Driven wheels on a 590 g school robot need a soft tyre that grips painted boards, carries about 2 N and covers about 256 mm in one turn. From the wheel's middle plane, the rim has a seat 40.4 mm across from 8.6 to 11.6 mm out on each side, an outer flange 43.2 mm across that ends at 13 mm, and a hump 42.4 mm across just inside each seat; the motor's face lies 24 mm inboard, and a frame ends 44 mm ahead of the axle. Pupils fit and remove the tyre by hand, it is not inflated, and the yearly need is 100,000.

Without air pressure, the tyre's own wall has to carry the load, and it must still stretch over the rim. I mould it in TPE as a hollow balloon, 81.6 mm across and 38 mm wide, with 3.4 mm of wall at the crown.

The two beads are 39.4 mm across on 40.4 mm seats, a stretch of 2.5 % that gives the grip. Passing the 43.2 mm flange takes nearly 10 %, which the material allows by hand. With a friction of 0.8 on the floor, a 2 N load passes 65 N mm, or only 3.2 N at the seats. At a modulus of 3.5 MPa the two beads, each about 8 mm² in section, press on their seats with some 9 N in all, and a friction of 0.5 there holds 4.4 N, so friction can drive the tyre.

A plain band about 4.6 mm wide runs round the middle and rolls smoothly on flat boards. Beside it lie 20 pockets a side, staggered by half a pitch, with about 1.5 mm of wall left under them. The beads must also stretch to 74.8 mm, or by 90 %, when the tyre is blown off the mould's core. A soft TPE breaks only at several times that, but a bead that stays 2.5 % larger has lost its grip, and at only 0.7 % larger, or 39.7 mm, it already holds less than the 3.2 N. So the beads of the first mouldings must be measured, and if they come out over 39.4 mm, the core must be turned down there by the excess.

CAD program (CadQuery, mm):

```python
"""Tyre."""

import cadquery as cq

PLAY = 0.1  # gap to the rim's humps and round its flanges
TYRE_R, TYRE_HALF = 40.8, 19
TREADS = 20
TREAD_GAP = 8.5
TREAD_BAND = 2.5
RIM_R, RIM_HALF = 21.6, 13
BEAD_R, BEAD_IN, BEAD_OUT, BEAD_STRETCH = 20.2, 8.6, 11.6, 0.5


def tyre_inside():
    """Half the hollow of the tyre, from the crown to the bead."""
    return (
        cq.Workplane("XZ")
        .moveTo(37.4, 0)
        .threePointArc((37.1, 4.7), (36.2, 9.2))
        .threePointArc((34.6, 12.9), (31.9, 16.1))
        .threePointArc((29.9, 16.9), (27.9, 16.4))
        .lineTo(22.9, 11.4)
        .lineTo(22.4, BEAD_IN + PLAY)
        .lineTo(BEAD_R - BEAD_STRETCH, BEAD_IN + PLAY)
    )


pitch = 360 / TREADS
tyre = (
    tyre_inside()
    .lineTo(BEAD_R - BEAD_STRETCH, BEAD_OUT)
    .lineTo(RIM_R + PLAY, BEAD_OUT)
    .lineTo(RIM_R + PLAY, RIM_HALF)
    .lineTo(27, 18.3)
    .threePointArc((30, TYRE_HALF), (33, 18.2))
    .threePointArc((36, 16), (38.3, 13))
    # the groove round the shoulder
    .lineTo(37.4, 12.2)
    .lineTo(38.3, 10.2)
    .lineTo(39.6, 10)
    .threePointArc((40.5, 5), (TYRE_R, 0))
    .close()
    .revolve(360, (0, 0, 0), (0, 1, 0))
    .mirror("XY", union=True)
)

pocket = (
    cq.Workplane("XZ")
    .moveTo(38.9, TREAD_BAND)
    .threePointArc((38.5, 6.2), (37.7, 9.8))
    .threePointArc((35.8, 14.3), (33, 18.6))
    .lineTo(TYRE_R + 1, TYRE_HALF)
    .lineTo(TYRE_R + 1, TREAD_BAND - 0.3)
    .close()
    .revolve(TREAD_GAP, (0, 0, 0), (0, 1, 0))
    .rotate((0, 0, 0), (0, 0, 1), -TREAD_GAP / 2)
)
# The pockets of the two sides are staggered
pockets = [
    pocket.rotate((0, 0, 0), (1, 0, 0), 180 * far)
    .rotate((0, 0, 0), (0, 0, 1), pitch * (k + far / 2))
    .val()
    for k in range(TREADS)
    for far in (0, 1)
]

result = tyre.cut(cq.Compound.makeCompound(pockets))
```
